Needed: the piece that mounts a small servo motor on the reducer which rolls a robot's forearm. 400 a year.

Datum: the reducer's flange face, z toward the reducer.
- Reducer: Ø79 flange 8 mm thick, with a Ø48 pilot standing 3 mm toward the motor. Six M4 screws on Ø71 come from the motor's side, through this piece and the flange, into the housing.
- Input hub starts at z = −4.
- Motor: 40 mm square, pilot Ø30 × 2.5, M4 screws on Ø46 at 45°; two are enough. Its shaft is 18 mm long and must end at z = 4.
- Seal 10 × 18 × 4 on the shaft's sleeve.
- Grease inlet and outlet, M6, must be reachable beside the motor and open on opposite sides of the hub.
- The housing leaves Ø83 round the piece.
- Motor torque about 0.5 N m; up to 5,000 rpm.

With an 18 mm shaft ending at z = 4, the motor's face lies at z = −14. That makes the piece a plain disc, Ø79 × 14, turned from a 6061-T6 slug so that both pilots and the seal share one axis. The load is slight: the reducer's torque goes into the housing through the screws, and the disc mainly passes on their clamping.

From the motor's side the bore steps from Ø30 for its pilot to Ø14 round the shaft, Ø18 for the seal, Ø36 as grease room and Ø48 for the reducer's pilot. That last recess is 3.2 mm deep, so the flange seats before the pilot touches.

The M6 ports lie 25.5 mm from the axis, which leaves room for a fitting 8 mm across flats beside the 40 mm motor. Each meets a Ø3.5 way, drilled from the rim at z = −6 and plugged there, that breaks into the floor of the grease room.

The part in OpenSCAD (millimetres):

```openscad
// Motor adapter 17.

$fn = 96;
eps = 0.3;

LEAD_IN = 0.5;
EDGE = 0.4;  // chamfer on the short steps of the bore
PITCH = [[4, 0.7], [5, 0.8], [6, 1]];
CLEAR_4 = 4.5;

// motor
MOTOR_PILOT = 30;
MOTOR_PCD = 46;
MOTOR_SCREW = 4;
MOTOR_SCREWS = 2;

// reducer
REDUCER_OD = 79;
REDUCER_PCD = 71;
REDUCER_SCREWS = 6;
REDUCER_PILOT = 48;

PILOT_H = 3;
SEAL_OD = 18;
SEAL_LIP_D = 14;
SEAL_TOP_Z = -5;
RECESS_D = 36;

ADAPTER_17_T = 14;
MOTOR_PILOT_Z = -11;
SEAL_10_Z = -9.5;
PORT_D = 6;
PORT_17_R = 25.5;
GREASE_17_Z = -6;
GREASE_PORT_D = 5;
GREASE_WAY_D = 3.5;
GREASE_END = 14;
TAP_DEPTH = 7.2;
PILOT_RECESS = -PILOT_H - 0.2;

module ring(pcd, count, start = 0) {
    for (k = [0 : count - 1])
        rotate(start + 360 * k / count)
            translate([pcd / 2, 0, 0])
                children();
}

// Half section of (radius, z), with a chamfer on each corner that stands out.
module turned() {
    rim = REDUCER_OD / 2;
    pilot = REDUCER_PILOT / 2;
    recess = RECESS_D / 2;
    seal = SEAL_OD / 2;
    lip = SEAL_LIP_D / 2;
    motor = MOTOR_PILOT / 2;

    rotate_extrude($fn = 192)
        polygon([
            // outside
            [rim - LEAD_IN, -ADAPTER_17_T],
            [rim, -ADAPTER_17_T + LEAD_IN],
            [rim, -LEAD_IN],
            [rim - LEAD_IN, 0],
            // reducer pilot
            [pilot + LEAD_IN, 0],
            [pilot, -LEAD_IN],
            [pilot, PILOT_RECESS],
            // recess
            [recess + EDGE, PILOT_RECESS],
            [recess, PILOT_RECESS - EDGE],
            [recess, SEAL_TOP_Z],
            // seal seat
            [seal + LEAD_IN, SEAL_TOP_Z],
            [seal, SEAL_TOP_Z - LEAD_IN],
            [seal, SEAL_10_Z],
            // lip under the seal
            [lip + EDGE, SEAL_10_Z],
            [lip, SEAL_10_Z - EDGE],
            [lip, MOTOR_PILOT_Z + EDGE],
            [lip + EDGE, MOTOR_PILOT_Z],
            // motor pilot
            [motor, MOTOR_PILOT_Z],
            [motor, -ADAPTER_17_T + LEAD_IN],
            [motor + LEAD_IN, -ADAPTER_17_T]
        ]);
}

// The holes go down along -z from the face at z = 0.
module blind_hole(d, depth) {
    r = d / 2;
    rotate_extrude()
        polygon([[0, eps], [r, eps], [r, -depth], [0, -depth - 0.6 * r]]);
}

module tapped_hole(d, depth) {
    r = d / 2;
    pitch = lookup(d, PITCH);
    core = (d - pitch) / 2;
    deep = depth + 2 * pitch;  // how deep the core has its full diameter
    rotate_extrude()
        polygon([
            [0, eps], [r, eps], [r, -depth],
            [core, -depth], [core, -deep], [0, -deep - 0.6 * core]
        ]);
}

module from_motor_side() {
    translate([0, 0, -ADAPTER_17_T])
        rotate([180, 0, 0])
            children();
}

// Two ways are drilled from the rim, where they are plugged, to opposite sides of the wave generator.
module grease_ways() {
    for (s = [1, -1])
        translate([0, s * REDUCER_OD / 2, GREASE_17_Z])
            rotate([-90 * s, 0, 0]) {
                tapped_hole(GREASE_PORT_D, TAP_DEPTH);
                blind_hole(GREASE_WAY_D, REDUCER_OD / 2 - GREASE_END);
            }
}

difference() {
    turned();

    // reducer screws
    ring(REDUCER_PCD, REDUCER_SCREWS)
        translate([0, 0, -ADAPTER_17_T - eps])
            cylinder(d = CLEAR_4, h = ADAPTER_17_T + 2 * eps);

    // motor screws
    ring(MOTOR_PCD, MOTOR_SCREWS, 45)
        from_motor_side()
            tapped_hole(MOTOR_SCREW, TAP_DEPTH);

    // end ports: inlet and outlet
    for (y = [-PORT_17_R, PORT_17_R])
        translate([0, y, 0])
            from_motor_side()
                tapped_hole(PORT_D, ADAPTER_17_T + GREASE_17_Z - 1.5);

    grease_ways();
}
```
